- Spins under a drone's spray head and breaks the liquid into drops at its rim; speed sets their size.
- Datum: the shaft's shoulder, 8 mm across, facing down. z up.
- Below the shoulder: a 7 mm seat with one flat 2.5 mm from the axis, 7.5 mm long, then an M4 thread 7.5 mm long. It takes a washer, 9 mm across and 0.8 mm thick, and a locknut 7 mm across flats.
- Liquid falls from a ring-shaped opening round the shaft, 17.6 mm across. Its nozzle, 21 mm outside, ends at z = 5. A splash cover, 43 mm outside, ends at z = 8. Neither turns.
- Speed 1,500 to 16,000 rpm. The motor gives 0.3 N m continuously.
- It must throw 15 litres a minute at 9,000 rpm or more.
- Pesticides, fertiliser and grit; a worn disc is changed in the field.
- 10,000 a year.

Torque settles the diameter. Flinging liquid takes flow x speed x radius squared; at 0.25 kg/s and 9,300 rpm, 0.3 N m allows a radius of 35 mm. So the disc is 70 mm across. At 16,000 rpm the same torque passes 8.7 litres a minute.

Liquid on a smooth disc would slip and leave it slower than the rim. Twenty-four ribs, 1.4 mm thick, carry it round from a radius of 14 to 34 mm. They start outside the nozzle and are 4.5 mm high, which leaves 3.5 mm under the splash cover.

I mould it in glass-filled PPS, which resists farm chemicals and keeps its shape when wet. The rim runs at 59 m/s, and the plain disc sees only about 5 MPa. The hub is 8 mm long, 0.5 more than the seat, so the nut clamps the disc and not the shaft's step. It does so through the 9 mm washer, which must go back with every new disc: the nut alone would hardly catch the hub round its 7.1 mm bore. The D-shaped bore has 0.05 mm of play at the flat.

CAD program (build123d, mm):

```python
"""Spray disc."""

import math
from functools import cache
from build123d import *

DRAFT = 1
DISC_D = 70
ADD = Mode.ADD
CUT = Mode.SUBTRACT
TOP = Plane.XY
UP = (0, 0, 1)


def tan(angle):
    return math.tan(math.radians(angle))


def span(x0, x1, y0, y1, r=0):
    """The corners of a rectangle. A corner is (x, y) or (x, y, radius)."""
    return [(x0, y0, r), (x1, y0, r), (x1, y1, r), (x0, y1, r)]


def inset(corners, by):
    """The same outline with every side moved inward."""
    points = [Vector(p[0], p[1]) for p in corners]
    turn = math.copysign(1, sum(a.cross(b).Z for a, b in zip(points, points[1:] + points[:1])))
    moved = []
    for k, corner in enumerate(corners):
        a, b = (points[k] - points[k - 1]).normalized(), (points[(k + 1) % len(points)] - points[k]).normalized()
        p = points[k] + Vector(-a.Y - b.Y, a.X + b.X) * (turn * by / (1 + a.dot(b)))
        r = corner[2] if len(corner) > 2 else 0
        moved.append((p.X, p.Y, max(r - by * math.copysign(1, turn * a.cross(b).Z), 0.3) if r else 0))
    return moved


def outline(corners, on=TOP):
    """A sketch of straight sides and rounded corners."""
    with BuildSketch(on) as sketch:
        Polygon(*[p[:2] for p in corners], align=None)
        for radius in sorted({p[2] for p in corners if len(p) > 2 and p[2]}):
            spots = [p[:2] for p in corners if p[2:] == (radius,)]
            fillet([v for v in sketch.vertices() if min(math.dist(s, (v.X, v.Y)) for s in spots) < 0.001], radius)
    return sketch.sketch


def pad(corners, start, end, draft=0, on=TOP, mode=ADD):
    """Extrudes an outline between two heights over a plane; with draft it narrows toward the end."""
    if not draft:
        return extrude(outline(corners, on.offset(start)), end - start, dir=on.z_dir, mode=mode)
    narrow = inset(corners, abs(end - start) * tan(draft))
    return loft([outline(corners, on.offset(start)), outline(narrow, on.offset(end))], ruled=True, mode=mode)


def turned(profile, at=(0, 0, 0), way=UP, mode=ADD):
    """Revolves a profile of (radius, height) about an axis."""
    across = Plane(at, z_dir=way)
    return revolve(outline(profile, Plane(at, across.x_dir, -across.y_dir)), Axis(at, way), mode=mode)


def flatted(d, flat):
    """The section of a shaft with one flat."""
    with BuildSketch() as section:
        Circle(d / 2)
        with Locations((flat + d / 2, 0)):
            Rectangle(d, d, mode=CUT)
    return section.sketch


DISC_HUB, DISC_SEAT = 8, (7, 2.5)  # the seat's diameter and flat


@cache
def make_spray_disc():
    """Ribs fling the liquid to the rim. That takes flow x speed x radius squared: 0.3 N m for 15 litres a minute at 9300 rpm, or for 8.7 at 16000 rpm."""
    with BuildPart() as disc:
        turned([(0, 0), (DISC_D / 2, 0), (DISC_D / 2 - 0.05, -2), (6.6, -2.4, 1), (6.2, -DISC_HUB), (0, -DISC_HUB)])
        extrude(Rot(0, 0, 180) * flatted(DISC_SEAT[0] + 0.1, DISC_SEAT[1] + 0.05), -DISC_HUB, mode=CUT)
        with BuildPart(mode=Mode.PRIVATE) as rib:
            pad(span(14, DISC_D / 2 - 1, -0.7, 0.7), -0.5, 4.5, DRAFT)
        with PolarLocations(0, 24):
            add(rib.part)
    return disc.part


result = make_spray_disc()
```
